An upright shaft in a toy's gearbox carries a slipping clutch. Heights are from the shaft's lower end.

It turns at 58 rpm in two plain holes of 2.1 mm, one from below up to 4.5 mm, the other from 21 to 22.8 mm. Pressed onto it are a gear from 4.6 to 7.1 mm and a clutch dog from 15.7 to 19.7 mm, both with 1.97 mm bores. Between them sit a coil spring, 3.3 mm inside, and a loose gear with a 3.1 mm bore.

The spring pushes the two pressed pieces apart with up to 7 N. The clutch slips at 28 mN m at most, and the loose gear's teeth then push sideways with 4.7 N at 16.5 mm. It runs greased, 200,000 a year.

Gear and dog must keep their distance, because it sets the spring's force. A 3 mm journal from 7.1 to 15.7 mm gives each a shoulder to be pressed against, and it also guides the spring and carries the loose gear.

The ends are 2 mm thick and the whole shaft is 22.5 mm long, which leaves 0.3 mm free at the top. Knurls under gear and dog carry the torque and hold them against the spring, which pushes both away from their shoulders. A smooth press of 0.03 mm in acetal bores relaxes too far in time to be trusted with 28 mN m. The knurls are straight and measure 2.06 mm over the crests, which bite 0.045 mm deep into the bores. They run from 4.9 to 6.9 mm and from 15.9 to 19.4 mm, clear of both bearings.

Side load is small: 4.7 N between the bearings makes about 15 N mm, or 20 MPa even in the thin part. Low-carbon steel is enough. It is cold formed from 3 mm wire with the ends reduced, which wastes no metal at this quantity, then the knurls are rolled on and it is nickel plated. Both ends have a 0.2 mm chamfer to find their holes.

CAD program (CadQuery, mm):

```python
"""Take-off shaft."""

import cadquery as cq

SHAFT = 2
JOURNAL = 3
SHAFT_POINT = 0.2
KNURL = 2.06  # over the crests
KNURLS = [(4.9, 6.9), (15.9, 19.4)]  # where each starts and ends, from the shaft's foot
WELL_ROOF = 19.2
PIN_Z = WELL_ROOF
TAKE_OFF_FOOT = PIN_Z + 0.3
TAKE_OFF_LENGTH = 22.5
SPRING_Z = 26.6
CLUTCH_Z = 35.2
TAKE_OFF_JOURNAL = (SPRING_Z - TAKE_OFF_FOOT, CLUTCH_Z - TAKE_OFF_FOOT)

rod = (
    cq.Workplane("XY")
    .circle(SHAFT / 2)
    .extrude(TAKE_OFF_LENGTH)
    .edges("%CIRCLE")
    .chamfer(SHAFT_POINT)
)

low, high = TAKE_OFF_JOURNAL
rod = rod.union(
    cq.Workplane("XY", origin=(0, 0, low)).circle(JOURNAL / 2).extrude(high - low)
)

# Straight knurls under gear and dog
for low, high in KNURLS:
    rod = rod.union(
        cq.Workplane("XY", origin=(0, 0, low))
        .polarArray(KNURL / 2 - 0.15, 0, 360, 12)
        .polygon(4, 2 * 0.15)
        .extrude(high - low)
    )

result = rod
```
